- Job: keep the outer ring of a motor's front bearing in its seat when the shaft is pushed inward with 196 N.
- Datum: the rear face of the bearing's hub. The outer ring, 52 mm in diameter, stands 0.2 mm proud of it. Only the ring's face outside 44 mm may be touched; inside that are the seal and the turning inner ring.
- The hub has four M4 threads, 8 mm deep, on a 61 mm circle, 90° apart.
- Room: the winding's frames leave a round opening of 70.8 mm. A rotating plate lies 8.2 mm from the datum, and screw heads must clear it too.
- Inside a closed motor, up to about 100 °C. No loose burrs, since windings are close by.
- 4,000 a year.

A flat ring does this job, so it is laser cut from 3 mm S355 and needs no press tool. Tumbling takes off the burrs, and zinc protects it.

The 45 mm bore stays 0.5 mm outside the forbidden zone in radius and still covers 3.5 mm of the bearing ring. The outside is 69 mm. That leaves 1.75 mm of steel beyond each 4.5 mm screw hole and 0.9 mm to the winding frames.

Because of the 0.2 mm step, the ring lands on the bearing before it can reach the hub, so tightening the screws clamps the bearing. The axial push is 196 / 4 = 49 N a screw, which is small. With 3 mm of plate, 5 mm remains before the rotating plate, enough for low screw heads.

CAD program (OpenSCAD, mm):

```openscad
// Bearing retainer.
//
// z = 0 is its rear face, toward the rotating plate. The face at z = 3 lies on
// the bearing's outer ring, 0.2 mm behind the hub's rear face.

$fn = 96;

RETAINER_D = 69;
RETAINER_BORE = 45;
RETAINER_T = 3;
RETAINER_PCD = 61;
CLEAR_M4 = 4.5;

CORNERS = [45, 135, 225, 315];

eps = 0.01;

module ring(bore, d, z0, z1) {
    translate([0, 0, z0])
        difference() {
            cylinder(d = d, h = z1 - z0);
            translate([0, 0, -eps])
                cylinder(d = bore, h = z1 - z0 + 2 * eps);
        }
}

difference() {
    ring(RETAINER_BORE, RETAINER_D, 0, RETAINER_T);
    for (a = CORNERS)
        rotate([0, 0, a])
            translate([RETAINER_PCD / 2, 0, -eps])
                cylinder(d = CLEAR_M4, h = RETAINER_T + 2 * eps);
}
```
